- The button that a leather strap closes over, on the end of a carrying case. Datum: outer face of the case's wall.
- Wall: 2 mm leather with a 3.2 mm hole.
- Screw: M3 × 5 button head, from inside the case.
- Strap: 2 mm thick, lying 2 mm off the wall. Its buttonhole is a slot 4.7 mm wide and 6.7 mm long.
- It must button by hand and hold 250 g of compass when the case hangs mouth down, with jolts.
- Sweat and rain on a belt.
- 2,000 a year, from a shop with lathes.

The strap lies 2 mm off the wall, so the stud starts with a base 2 mm thick. At 8 mm in diameter it also spreads the screw's clamping on the leather. Its outer edge is chamfered 0.8 mm.

Next comes a 4.6 mm neck, free for 2 mm, which is the strap's thickness. It fits the 4.7 mm slot closely.

The head is a 6.4 mm ball. Its girth is 20.1 mm against 18.8 mm round the slot, so the leather has to stretch about 7% to go on or come off. That holds against the compass's 2.5 N and still buttons by hand.

The screw passes 2 mm of wall and enters 3 mm; the thread is 4 mm deep in a 5.5 mm hole, so it clamps before it bottoms. The part is turned from C360 brass rod, then drilled and tapped from behind.

The part in CadQuery (millimetres):

```python
"""Stud. z = 0 on the leather wall."""

from math import sqrt
import cadquery as cq

HIDE = 2
STUD_BALL = 6.4
STUD_BASE = 8
STUD_NECK = 4.6
STUD_THREAD = 3
STUD_TAP = 4
STUD_DRILL = 5.5
STUD_CENTRE = 2 * HIDE + sqrt(STUD_BALL ** 2 - STUD_NECK ** 2) / 2

stud = (
    cq.Workplane("XZ")
    .moveTo(0, 0)
    .lineTo(STUD_BASE / 2, 0)
    .lineTo(STUD_BASE / 2, HIDE - 0.8)
    .lineTo(STUD_BASE / 2 - 0.8, HIDE)
    .lineTo(STUD_NECK / 2, HIDE)
    .lineTo(STUD_NECK / 2, 2 * HIDE)
    .threePointArc((STUD_BALL / 2, STUD_CENTRE), (0, STUD_CENTRE + STUD_BALL / 2))
    .close()
    .revolve(360, (0, 0), (0, 1))
)
stud = stud.cut(cq.Workplane("XY").circle(STUD_THREAD / 2).extrude(STUD_TAP))
stud = stud.cut(cq.Workplane("XY").circle(STUD_THREAD / 2 - 0.25).extrude(STUD_DRILL))

result = stud
```
